The revolving grip on a valve's handwheel needs an axle. 600 a year.

It stands in a steel socket in the wheel, Ø10.1 and 8 mm deep; the socket's floor is the datum. An M4 screw comes up through the floor and reaches 6 mm into the axle.

The grip stands on the wheel with its foot at 8 mm. It has a Ø10.3 bore up to 55 mm, then a Ø15 recess 7 mm deep for whatever holds it on. It must spin freely and not come off, and nothing should stick out of its end.

A rough user can push sideways with 300 N at half the grip's length, 27 mm above the socket. The valve stands indoors and is handled daily.

Daily handling speaks for 304, which needs no coating that the turning grip would wear off. The axle is turned from bar.

Its Ø10 shank is 55.5 mm long, so the head sits 0.5 mm above the grip's seat and never clamps it. The Ø14 head is 4 mm high and stays 2.5 mm below the grip's end.

The lower end is drilled and tapped M4, 11 mm deep, for the screw. A 2 mm slot in the head lets a screwdriver hold the axle while the screw is tightened.

The hole ends 3 mm above the socket's mouth, so the bending is worst in a hollow section. There 300 N × 27 mm gives 85 MPa, well under the yield of 304.

The model, in build123d:

```python
"""Handle pin."""

from build123d import *

END_TAP = 11
SOCKET_H = 8
GRIP_SEAT = 47
GRIP_PIN, GRIP_PIN_HEAD, GRIP_SLOT = 10, (14, 4), 2
GRIP_PIN_L = SOCKET_H + GRIP_SEAT + 0.5
DOWN = (Align.CENTER, Align.CENTER, Align.MAX)


def ring(outside, inside, height, z=0):
    with BuildPart() as p:
        with BuildSketch(Plane.XY.offset(z)):
            Circle(outside / 2)
            if inside:
                Circle(inside / 2, mode=Mode.SUBTRACT)
        extrude(amount=height)
    return p.part


def rod(d, height, z=0):
    return ring(d, 0, height, z)


def rims(p, *circles):
    """The round edges given as (diameter, height)."""
    return [e for e in p.edges().filter_by(GeomType.CIRCLE) for d, z in circles
            if abs(e.radius - d / 2) < 0.001 and abs(e.arc_center.Z - z) < 0.001]


with BuildPart() as p:
    add(rod(GRIP_PIN, GRIP_PIN_L))
    add(rod(*GRIP_PIN_HEAD, GRIP_PIN_L))
    chamfer(rims(p, (GRIP_PIN, 0)), 0.5)
    add(rod(4, END_TAP), mode=Mode.SUBTRACT)
    with Locations((0, 0, GRIP_PIN_L + GRIP_PIN_HEAD[1])):
        Box(GRIP_PIN_HEAD[0], GRIP_SLOT, GRIP_SLOT, align=DOWN, mode=Mode.SUBTRACT)  # screwdriver slot

result = p.part
```
